- Lower half of a boiler for ethanol, heated from below by the flame of a wick at least 30 mm away.
- Datum: the boiler's centre.
- The upper half is a dome of 62 mm outside diameter with a flat flange. Its face meets this piece 0.4 mm above the datum. Its rim is then rolled over and under, and grips an edge 63.8 mm across and 0.8 mm thick.
- Both halves together must hold 60 ml when about half full.
- A jet pipe passes underneath, its axis 45 mm from the datum.
- Pressure: 0.2 bar in use, 4 bar in test.
- It may run dry at 300 °C, and is silver brazed at the seam.
- 300 a year.

Heat and pressure decide this half. Copper spreads the flame's heat, and a hemisphere takes pressure as plain tension: 0.4 × 30.6/(2 × 0.8) = 8 MPa at 4 bar in a 0.8 mm wall. A flat bottom of that thickness would see some 430 MPa.

The dome is 62 mm outside, like the upper half, so the closed sphere holds about 115 ml and a 60 ml charge half fills it. It stays 14 mm from the jet pipe's axis.

It is spun from annealed copper sheet over a former, which suits a plain round shape in small numbers. The edge turns outward in a bend of 0.9 mm mean radius and ends in a narrow flange, 63.8 mm across. That is the edge the other half's rim folds round. At 4 bar the seam carries about 6 N per millimetre, shared by fold and filler.

There are no holes, so the seam is the only joint below the liquid.

The model, in FreeCAD:

```python
"""Lower shell. Drawn pole up, as it is spun."""

from math import asin, cos, pi, sin, sqrt
import FreeCAD as App
import Part
from FreeCAD import Vector

BOILER_R = 31
BOILER_T = 0.8
BEAD_R, BEAD_BEND = 31.9, 0.9  # centre of the rolled edge, mean radius into it

# Mid-wall of a boiler half, from its pole to the flange
mean = BOILER_R - BOILER_T / 2
bend_x = sqrt((mean + BEAD_BEND) ** 2 - BEAD_BEND**2)
bend_angle = asin(BEAD_BEND / (mean + BEAD_BEND))
mid_angle = (pi / 2 + bend_angle) / 2  # halfway round both the dome and the bend


def on_dome(r, angle):
    return Vector(r * cos(angle), 0, r * sin(angle))


def on_bend(r, angle):
    return Vector(bend_x - r * cos(angle), 0, BEAD_BEND - r * sin(angle))


half = BOILER_T / 2
outer, inner = mean + half, mean - half

pole_out, pole_in = Vector(0, 0, outer), Vector(0, 0, inner)
dome_out, dome_in = on_dome(outer, bend_angle), on_dome(inner, bend_angle)
bend_top, bend_bottom = Vector(bend_x, 0, half), Vector(bend_x, 0, -half)
rim_top, rim_bottom = Vector(BEAD_R, 0, half), Vector(BEAD_R, 0, -half)

profile = [
    Part.Arc(pole_out, on_dome(outer, mid_angle), dome_out),
    Part.Arc(dome_out, on_bend(BEAD_BEND - half, mid_angle), bend_top),
    Part.LineSegment(bend_top, rim_top),
    Part.LineSegment(rim_top, rim_bottom),
    Part.LineSegment(rim_bottom, bend_bottom),
    Part.Arc(bend_bottom, on_bend(BEAD_BEND + half, mid_angle), dome_in),
    Part.Arc(dome_in, on_dome(inner, mid_angle), pole_in),
    Part.LineSegment(pole_in, pole_out),
]
face = Part.Face(Part.Wire([curve.toShape() for curve in profile]))
shell = face.revolve(Vector(0, 0, 0), Vector(0, 0, 1), 360)

result = shell
Part.show(result)
```
